Please design the panel that carries four cable rings across the front of a 19-inch rack. Measure from its centre, x along the rack, y up.

It fills a 1U face, 482.6 x 43.65 mm, and takes M6 rack screws at x ±232.55, y ±15.875. The posts touch its back outside x ±225; between them the space behind is free.

Each ring comes on a flat steel foot, 20 x 43 mm and 2.28 mm thick, with clearance holes for two M5 x 8 pan head screws driven from the front. The screws sit at x ±58.25 and ±191.75, y ±15.75. The rings' centre lines are at x ±66.75 and ±200.25.

Every ring may carry 20 N downward, 64 mm in front of your face, all at once. The middle rings may then tilt 1.1° at most. A screw may be pulled with 165 N. Stay under 250 g. The rings must be earthed to the posts through this part. Dry rooms, bare hands, visible front; 4,000 a year.

Tilt sets the thickness. Each ring twists the panel with about 1,310 Nmm. Two rings' worth acts over the 25 mm next to the post and one over the next 133.5 mm. Flat aluminium of 3.42 mm turns just under 1°; 3 mm would turn 1.4°. Steel of 2.5 mm would be stiff enough but weighs about 400 g. In 5052-H32 the strip weighs about 190 g.

The thickness also gives 4.3 turns of M5 thread, ample for 165 N, so the eight holes are tapped directly and need no nuts behind.

I punch and tap it on a turret, then part, deburr and clear anodise it. The rack slots are 10.3 x 6.4 mm: M6 passes, and 2.75 mm of web stays to the long edge. Corners are rounded to 1 mm for hands. Anodising insulates, so the threads and the last 16 mm of the back at each end stay bare for the earth path.

CAD program (CadQuery, mm):

```python
"""Strip."""

import cadquery as cq

STRIP_L, STRIP_W = 482.6, 43.65
STRIP_T = 3.42
CORNER_R = 1  # spares hands and cords
RACK_X, RACK_Y = 465.1, 31.75  # centres of the slots for M6 rack screws
SLOT_L = 10.3
SLOT_W = 6.4
RINGS, RING_PITCH = 4, 133.5
SCREW_X = 8.5  # from the wire
SCREW_PITCH = 31.5
SCREW_D = 5
RING_X = [(i - (RINGS - 1) / 2) * RING_PITCH for i in range(RINGS)]
SCREW_PLACES = [
    (x - SCREW_X if x > 0 else x + SCREW_X, side * SCREW_PITCH / 2)
    for x in RING_X
    for side in (-1, 1)
]

strip = (
    cq.Workplane("XY")
    .rect(STRIP_L, STRIP_W)
    .extrude(STRIP_T)
    .edges("|Z")
    .fillet(CORNER_R)
    .faces(">Z")
    .workplane(origin=(0, 0, STRIP_T))
    .rarray(RACK_X, RACK_Y, 2, 2)
    .slot2D(SLOT_L, SLOT_W)
    .cutThruAll()
    .faces(">Z")
    .workplane(origin=(0, 0, STRIP_T))
    .pushPoints(SCREW_PLACES)
    .hole(SCREW_D)  # tapped M5 and not anodised, so that the screws earth the rings
)

result = strip
```
